- Fills the gap between a track sprocket's toothed plate and its outer side disc, and passes on the clamping force of their common screws.
- Datum: the sprocket's axis. The gap is 10 mm wide.
- It fits over a reducer case of 130 mm diameter, which centres it.
- Eight M8 screws pass through on a 150 mm circle.
- The track's guide horns dip into the same gap; their tips come in to a radius of 93.7 mm.
- Torque: 376 N m at peak, carried by friction between the clamped plates.
- Mud, water and grit. 400 a year.

This is a plain ring under compression, so S235 is enough, and 10 mm plate gives the thickness without machining. The laser cuts bore, outline and holes in one go.

The bore is 130.3 mm, an easy push fit on the case. The holes are 9 mm, because the screws clamp and do not locate. At peak they would share 376 / 0.075 = 5,000 N, or 630 N each, which the friction of tightened M8 screws carries.

The outside is the one free size. A larger ring spreads the clamping force further out, but the horns need their room. At 180 mm, its edge stays 3.7 mm inside their tips and leaves 10.5 mm of steel outside each hole. Separate tubes on the screws would do the same job with eight loose pieces, and let mud in between them.

CAD program (FreeCAD, mm):

```python
"""Sprocket spacer."""

import math
import FreeCAD as App
import Part
from FreeCAD import Vector

HORN_GAP = 32
DISC_Y = HORN_GAP / 2
STAR_T = 12
STAR_ROOT = 90
SPROCKET_SPACER_T = DISC_Y - STAR_T / 2
CASE_D = 130
CASE_BOLT_R = 75
METRIC = {3: (0.5, 3.4, 5.5, 2.5, 5.5, 2, 2.4), 4: (0.7, 4.5, 7, 3, 7, 2.8, 3.2), 5: (0.8, 5.5, 8.5, 4, 8, 3.5, 4.7), 6: (1, 6.6, 10, 5, 10, 4, 5.2),
          8: (1.25, 9, 13, 6, 13, 5.3, 6.8), 10: (1.5, 11, 16, 8, 16, 6.4, 8.4), 12: (1.75, 13.5, 18, 10, 18, 7.5, 10.8)}
CLEAR = {d: row[1] for d, row in METRIC.items()}


def sin(degrees):
    return math.sin(math.radians(degrees))


def cos(degrees):
    return math.cos(math.radians(degrees))


def ring_of(radius, count, start=0):
    return [(radius * cos(start + 360 * k / count), radius * sin(start + 360 * k / count)) for k in range(count)]


CASE_BOLTS = ring_of(CASE_BOLT_R, 8)


def sprocket_ring(d, thickness, bolt=CLEAR[8]):
    """A ring that is centred on the reducer's case and bolted to its flange."""
    ring = Part.makeCylinder(d / 2, thickness)
    holes = [Part.makeCylinder(CASE_D / 2 + 0.15, thickness)]
    holes += [Part.makeCylinder(bolt / 2, thickness, Vector(x, y, 0)) for x, y in CASE_BOLTS]
    return ring.cut(holes)


result = sprocket_ring(2 * STAR_ROOT, SPROCKET_SPACER_T)
Part.show(result)
```
